The front of a robot's shoulder has a round recess where screws and a cable would show. A cover is needed; there are two per robot and 300 a year.

The recess is Ø55.4 and 9 mm deep from the body's front; the body is rounded, so the recess's wall falls away to nothing at the left and right. From the centre of its floor:
- two M2.5 threads at 13 mm to each side, 7 mm up;
- a 14 mm hole in the middle, from which a 3.5 mm cable comes out and turns straight down, with room for its bend;
- a slot 9 mm wide from the centre straight down, through the floor and the lowest 5.5 mm of the recess's wall, by which the cable leaves;
- the heads of the joint's screws, just below the floor.

The cover may stand up to 15 mm out of the recess. It takes only knocks, in dry rooms, and is painted with the body. It should look like a machined hub, with its own screws out of sight from the side. Tooling money is not available.

With no money for a mould and 300 pieces a year, sintered PA12 is the obvious process, and it takes paint well.

The cap is a disc of Ø55, which drops into the recess with 0.2 mm all round. It is 19 mm thick, so it stands 10 mm proud of the body's front, though its full thickness shows at the left and right, and its front edge is rounded at 5 mm against knocks.

The front is sunk 4 mm inside a plain rim, and two upright ribs and one cross rib, each 3 mm wide, are left standing. That gives the look of a hub. The two M2.5 screws go in through the sunken fields, with their heads below the fields' floor.

At the back a channel 12 mm wide and 6 mm deep starts above the centre and runs out at the bottom edge. The cable bends into it without being pinched.

The model, in FreeCAD:

```python
"""Ribbed cap. X points out of the recess and Z up; the centre of the recess's floor is at (26, 0, 0)."""

import FreeCAD as App
import Part
from FreeCAD import Vector

X = Vector(1, 0, 0)
CLEARANCE = {2: 2.3, 2.5: 2.9, 2.9: 3.4, 3: 3.4, 4: 4.5, 5: 5.5, 6: 6.6}
HEADS = {  # diameter, height, key
    "ISO4762": {2: (3.8, 2, 1.5), 2.5: (4.5, 2.5, 2), 3: (5.5, 3, 2.5), 4: (7, 4, 3), 5: (8.5, 5, 4)},
    "ISO7380": {4: (7.6, 2.2, 2.5), 6: (10.5, 3.3, 4)},
    "DIN7984": {5: (8.5, 3.5, 3)},
    "TAPPING": {2.9: (5.5, 2.4, 2)},
}

RIB_CAP_D, RIB_CAP_X = 55, (26, 45)
RIB_CAP_SCREWS = {
    "d": 2.5,
    "grip": 11,
    "way": X,
    "points": [Vector(RIB_CAP_X[0] + 11, y, 7) for y in (-13, 13)],
    "kind": "ISO4762",
}


def clear(part, screws, counterbore):
    """Clearance holes, counterbored so far above the heads' seats."""
    hole = CLEARANCE[screws["d"]]
    head = HEADS[screws["kind"]][screws["d"]][0] + 0.5
    way, grip = screws["way"], screws["grip"]
    for p in screws["points"]:
        part = part.cut(Part.makeCylinder(hole / 2, grip, p - way * grip, way))
        part = part.cut(Part.makeCylinder(head / 2, counterbore, p, way))
    return part


(back, front), d = RIB_CAP_X, RIB_CAP_D

fields = Part.makeCylinder(d / 2 - 6, 4, Vector(front - 4, 0, 0), X)
for y in (-7.5, 7.5):
    fields = fields.cut(Part.makeBox(4, 3, d, Vector(front - 4, y - 1.5, -d / 2)))
fields = fields.cut(Part.makeBox(4, d, 3, Vector(front - 4, -d / 2, -1.5)))

recess = Part.makeBox(6, 12, 47, Vector(back, -6, -40))
recess = recess.makeFillet(5, [e for e in recess.Edges if e.BoundBox.XLength > 5])

part = Part.makeCylinder(d / 2, front - back, Vector(back, 0, 0), X)
part = part.makeFillet(5, [e for e in part.Edges if e.CenterOfMass.x > front - 0.01])
part = part.cut(fields)
part = part.cut(recess)
part = clear(part, RIB_CAP_SCREWS, 10)

result = part
Part.show(result)
```
